Pupils plug this wheel onto a small robot, and at other times onto building blocks. Both offer square studs, 7.03 mm wide and 5 mm long, of which the first 2.8 mm from the root grip; the blocks' studs stand at 10 mm pitch, and the robot has two, diagonally, 5 mm to each side of the axle both ways. A rubber ring serves as tyre: 32.8 mm bore and 40 mm outside as made, 3 mm wide, its middle 3.5 mm outward from the face that meets the studs. It must not roll off in a turn. A hand leaning on the robot puts 33 N on the tyre, and a twist brings up to 0.2 N m. The outer side is what the class sees. Output is 40,000 a year, for dry rooms.

The stud side wants sockets and the other a clean face, so the wheel is an ABS cup, open toward the robot, 34 mm across and 9.5 mm wide with 1.4 mm walls, and 2 mm under the dome of its closed face.

Four 7 mm sockets at 10 mm pitch stand in a square frame about the axle, so the wheel fits the robot and the blocks alike. They are straight for the 2.8 mm that grip and drafted beyond. Eight spokes of 1.3 mm tie the frame to the rim and carry the tyre's load inward. A 2.8 mm core hollows the crossing of the ribs, which would otherwise be a thick lump. The four walls between the sockets would still be 3 mm thick, though, and 3.2 mm where they meet the 2 mm dome, and would sink a cross into the face that the class sees. So a slot 1 mm wide splits each of them, from the core to 8 mm from the axle, which leaves two walls of 1 mm, 1.2 mm at their roots. Its floor follows the dome, 9.3 mm deep at the core and 8.1 mm at the outer end, so that the face over it is about 2 mm thick like the rest of the dome. A twist of 0.2 N m presses each of the robot's two studs against one such wall with 10 N; a leaning hand's 33 N, shared by the two studs, can press one wall with 16.5 N. The twist alone bends it with 19 MPa and the hand alone with 31, even if only the 2.8 mm that grip carry it over their 7 mm span; ABS yields at about 40. Both at once, 26.5 N, would bend that strip with 50 MPa, but the wall with 35 if 4 mm of its 8 mm depth carry them. The thin walls also give more under a stud, so its grip is tried on the first mouldings, and so is a hand that leans on the robot and pushes it at once. Frame and spokes, about as thick as the face they stand on, mark it more faintly; a matt, spark-eroded face hides that.

The ring is stretched 3.7% onto the 34 mm rim. Two beads, 1.1 mm high and 3.1 mm apart, keep it from walking off sideways. They cannot leave a straight mould, so two slides form them. The closed face has a shallow dome, 1.7 mm high, and the gate sits in a dimple at its middle, where its mark stands no higher than the dome.

The part in build123d (millimetres):

```python
"""Wheel. The open, ribbed face is z = 0."""

from math import radians, tan
from build123d import *

INSIDE_R = 0.4
DRAFT = 1
RIB_DRAFT = 0.5
SOCKET = 7
SOCKET_PITCH = 10
WHEEL_R = 17
WHEEL_WIDTH = 9.5
WHEEL_EDGE_R = 3
WHEEL_WALL = 1.4
TYRE_AT = 3.5
BEAD_HEIGHT, BEAD_WIDTH, BEAD_OFFSET = 1.1, 1.1, 2.1
DOME_D, DOME_HEIGHT, DOME_EDGE, DIMPLE_D, DIMPLE_DEPTH, PIP_D = 17, 1.7, 0.5, 3, 0.5, 1.2
WHEEL_RIB = 1.3
STUD_GRIP = 2.8
WHEEL_CORE = 2.8
SLOT_WIDTH, SLOT_START, SLOT_END = 1, 1, 8  # start (inside the core) and end are measured from the axle


def boss(places, d, root, tip, draft=RIB_DRAFT, mode=Mode.ADD):
    """Drafted bosses or cored holes, of diameter d at the height root."""
    radii = [d / 2, d / 2 - abs(tip - root) * tan(radians(draft))][:: 1 if tip > root else -1]
    with Locations(*[(x, y, (root + tip) / 2) for x, y in places]):
        if draft:
            Cone(*radii, abs(tip - root), mode=mode)
        else:
            Cylinder(d / 2, abs(tip - root), mode=mode)


def sharp_edges(part, inside):
    """The sharp inside edges of a solid, or its outside ones."""
    sides, found = {}, ShapeList()
    for face in part.faces():
        for edge in face.edges():
            sides.setdefault(edge, []).append(face.normal_at(edge @ 0.5))
    for edge, (first, *others) in sides.items():
        if others and first.get_angle(others[0]) > 30 and part.is_inside(edge @ 0.5 + (first - others[0]) * 0.02) == inside:
            found.append(edge)
    return found


def wheel_room(wall):
    """The hollow of the wheel, before its ribs."""
    top, radius, rise = WHEEL_WIDTH - wall, WHEEL_R - wall, DOME_HEIGHT - DIMPLE_DEPTH
    with BuildPart(mode=Mode.PRIVATE) as room:
        with BuildSketch(Plane.XZ) as section:
            with BuildLine():
                Polyline((0, top + rise), (0, 0), (radius, 0), (radius - top * tan(radians(DRAFT)), top), (DOME_D / 2 - DOME_EDGE, top))
                TangentArc((0, top + rise), (DOME_D / 2 - DOME_EDGE, top), tangent=(1, 0))
            make_face()
            fillet(section.vertices().sort_by(Axis.X)[-2], WHEEL_EDGE_R - wall)
            fillet(section.vertices().sort_by_distance((DOME_D / 2, top, 0))[0], WHEEL_EDGE_R)
        revolve(axis=Axis.Z)
    return room.part


crown, frame = WHEEL_WIDTH + DOME_HEIGHT, SOCKET_PITCH + SOCKET + 2 * WHEEL_RIB
with BuildPart() as hollow:
    with BuildSketch():  # eight pockets between the square frame and its spokes
        Circle(WHEEL_R)
        Rectangle(frame, frame, mode=Mode.SUBTRACT)
        for angle in range(0, 180, 45):
            Rectangle(3 * WHEEL_R, WHEEL_RIB, rotation=angle, mode=Mode.SUBTRACT)
    extrude(amount=crown, taper=RIB_DRAFT)
    with BuildSketch() as sockets:
        with GridLocations(SOCKET_PITCH, SOCKET_PITCH, 2, 2):
            RectangleRounded(SOCKET, SOCKET, WHEEL_WALL / 2)
    extrude(amount=STUD_GRIP)
    extrude(sockets.sketch.moved(Pos(0, 0, STUD_GRIP)), amount=crown, taper=DRAFT)
    add(wheel_room(WHEEL_WALL), mode=Mode.INTERSECT)
    fillet([edge for room in hollow.solids() for edge in sharp_edges(room, inside=False) if edge.center().Z > 1], INSIDE_R)  # the ribs' roots
    boss([(0, 0)], WHEEL_CORE, 0, 3 * WHEEL_CORE)  # cores out the crossing of the ribs
with BuildPart() as slots:  # they split the walls between the sockets, which would otherwise sink a cross into the closed face
    with BuildSketch():
        with PolarLocations((SLOT_START + SLOT_END) / 2, 4):
            Rectangle(SLOT_END - SLOT_START, SLOT_WIDTH)
    extrude(amount=crown, taper=RIB_DRAFT)
    add(wheel_room(WHEEL_WALL), mode=Mode.INTERSECT)  # their floors follow the dome
with BuildPart() as wheel:
    with BuildSketch(Plane.XZ) as section:
        with BuildLine():
            shoulder, dimple = (DOME_D / 2 - DOME_EDGE, WHEEL_WIDTH + DOME_EDGE), crown - DIMPLE_DEPTH
            Polyline((DIMPLE_D / 2, crown), (DIMPLE_D / 2 - 0.3, dimple), (PIP_D / 2, dimple), (PIP_D / 2 - 0.05, crown), (0, crown),  # the gate's dimple and pip
                     (0, 0), (WHEEL_R, 0), (WHEEL_R, WHEEL_WIDTH), (DOME_D / 2, WHEEL_WIDTH), shoulder)
            TangentArc((DIMPLE_D / 2, crown), shoulder, tangent=(1, 0))
        make_face()
        corners = section.vertices().group_by(Axis.X)[-1].sort_by(Axis.Y)
        fillet(corners[-1], WHEEL_EDGE_R)
        fillet(section.vertices().group_by(Axis.X)[-1].sort_by(Axis.Y)[0], 0.4)
        with Locations((WHEEL_R, TYRE_AT - BEAD_OFFSET), (WHEEL_R, TYRE_AT + BEAD_OFFSET)):  # two beads keep the tyre
            RectangleRounded(2 * BEAD_HEIGHT, BEAD_WIDTH, 0.4)
    revolve(axis=Axis.Z)
    add(hollow.part, mode=Mode.SUBTRACT)
    add(slots.part, mode=Mode.SUBTRACT)

result = wheel.part
```
